A drone's camera cradle has two upright side plates, joined by four equal bars. Two only space the plates, one is the hinge of the camera platform, and one moves with the platform and is clamped by hand.

- The plates' inner faces are 98 mm apart, and the bars must keep them parallel.
- M3 screws in 3.2 mm holes, or thumb-screw studs in 3.5 mm slots, come through the plates and reach 7 mm past each inner face.
- On the hinge, platform blocks with a 6.0 mm bore must turn freely by hand without rattle. The clamped bar is fixed in the same bore.
- The platform loads a bar with up to 40 N at full throttle, depending on where the camera stands.
- One design for all four places; 1,600 a year.

One turned bar can do all four jobs if its ends are square and its diameter suits the bores. I make it 5.9 mm across, which leaves 0.1 mm in the 6.0 mm blocks: free to turn on the hinge, and room for adhesive where it is fixed.

The length is 98 mm, so the end faces themselves set the distance between the plates and keep them upright when tightened. Both ends are tapped M3 with 9 mm of full thread. The screws enter 7 mm, so they clamp before they reach the end of the thread.

Aluminium 6061-T6 is light and turns and taps well. With all 40 N at mid-span, the bending stress is 40 x 98/4 / 20.2 = 49 MPa, about a fifth of what the alloy bears. A 0.3 mm chamfer at each end helps the bar into the blocks.

CAD program (build123d, mm):

```python
"""Cross bar."""

from build123d import *

BAR_D = 5.9
BAR_L = 98
BAR_THREAD = 9
UP = (Align.CENTER, Align.CENTER, Align.MIN)
FLIP = Rot(180, 0, 0)


def outline(corners):
    """A face through corners (x, y) or (x, y, radius)."""
    with BuildSketch() as face:
        with BuildLine():
            FilletPolyline(*[c[:2] for c in corners], radius=[c[2] if len(c) > 2 else 0 for c in corners], close=True)
        make_face()
    return face.sketch if face.sketch.faces()[0].normal_at().Z > 0 else Sketch([-face.sketch.faces()[0]])


def turned(corners):
    """A solid about z from its half section (radius, z)."""
    with BuildPart() as body:
        revolve(Plane.XZ * outline(corners), Axis.Z)
    return body.part


def tapped_hole(thread):
    """M3, from z = 0 upward; the drill goes four pitches deeper."""
    return turned([(0, 0), (1.5, 0), (1.5, thread), (1.25, thread), (1.25, thread + 2), (0, thread + 2.75)])


diameter = BAR_D
length = BAR_L
thread = BAR_THREAD

with BuildPart() as bar:
    Cylinder(diameter / 2, length, align=UP)
    chamfer(bar.edges().filter_by(GeomType.CIRCLE), 0.3)
    with Locations(Location(), Pos(0, 0, length) * FLIP):
        add(tapped_hole(thread), mode=Mode.SUBTRACT)

result = bar.part
```
